- Job: cover the position light on a drone's arm and spread its light so that the pilot sees it from the side as well as from above.
- Datum: centre of a slot, 9 x 50 mm, in the flat metal roof of the electronics case. The LEDs lie below it. x runs along the arm, y across it.
- The roof ends 9.1 mm from the datum in -x and 39 mm in ±y.
- Cooling fins, 10 mm high, begin at x = +13. The lens should not stand above them, so that they take the knocks.
- No threads or holes are available in the roof, and the joint must keep water out of the slot.
- Sun, rain, crop chemicals, daily hosing.
- Number needed: 20,000 a year.

With no holes to use, the lens is bonded on, so it needs a continuous rim round the slot. It is a hollow cap, 17.5 x 78 mm, moulded in opal polycarbonate: the material is tough, and its milkiness turns separate LEDs into one bar of light. Left bare it would not last here: sun yellows it and makes it brittle, and the solvents in some crop chemicals can crack it, which would let water into the slot. So it must be a UV-stabilised grade, with a silicone hard coat on the outside as on car headlamps; the rim's underside stays bare for the glue.

The walls are 2 mm thick. At the foot they leave a cavity of 13.5 x 74 mm, so the rim clears the 9 x 50 mm slot by at least 1.7 mm at the sides and 12 mm at the ends. The cap sits 0.5 mm toward the fins, because the roof's edge is the tighter side.

It is 9.5 mm high, and its cavity 7.5 mm. That height gives it sides that glow, which a flat window would not have. It is 0.5 mm less than the fins' height, to leave room for the glue: a layer of 0.3 mm would lift a cap of 10 mm 0.3 mm above the fins, but leaves this one 0.2 mm below them. The sides lean 4 degrees for the mould, the upper edges are rounded to 3 mm, and the inside corners to 1 mm.

The part in CadQuery (millimetres):

```python
"""Lamp lens. The origin is the centre of its foot, which sits at x = +0.5 from the slot's centre; z = 0 is the foot's underside."""

import cadquery as cq

THIN_ROUND = 1
ESC_WIDE = 80
ESC_ROOF = 56
ESC_TOP = 66
LENS_LONG = 19
GLUE_ROOM = 0.5  # the cap is this much lower than the fins, so that the glue doesn't lift it above them


def pad(width, height, r, tall, draft):
    """A block with rounded corners that narrows toward its top."""
    outline = cq.Sketch().rect(width, height).vertices().fillet(r)
    return cq.Workplane("XY").placeSketch(outline).extrude(tall, taper=draft)


def make_lamp_lens():
    width, height = LENS_LONG - 1.5, ESC_WIDE - 2
    tall = ESC_TOP - ESC_ROOF - GLUE_ROOM
    lens = pad(width, height, 5, tall, 4).faces(">Z").edges().fillet(3)
    hollow = pad(width - 4, height - 4, 3, tall - 2, 5).faces(">Z").edges().fillet(THIN_ROUND)
    return lens.cut(hollow)


result = make_lamp_lens()
```
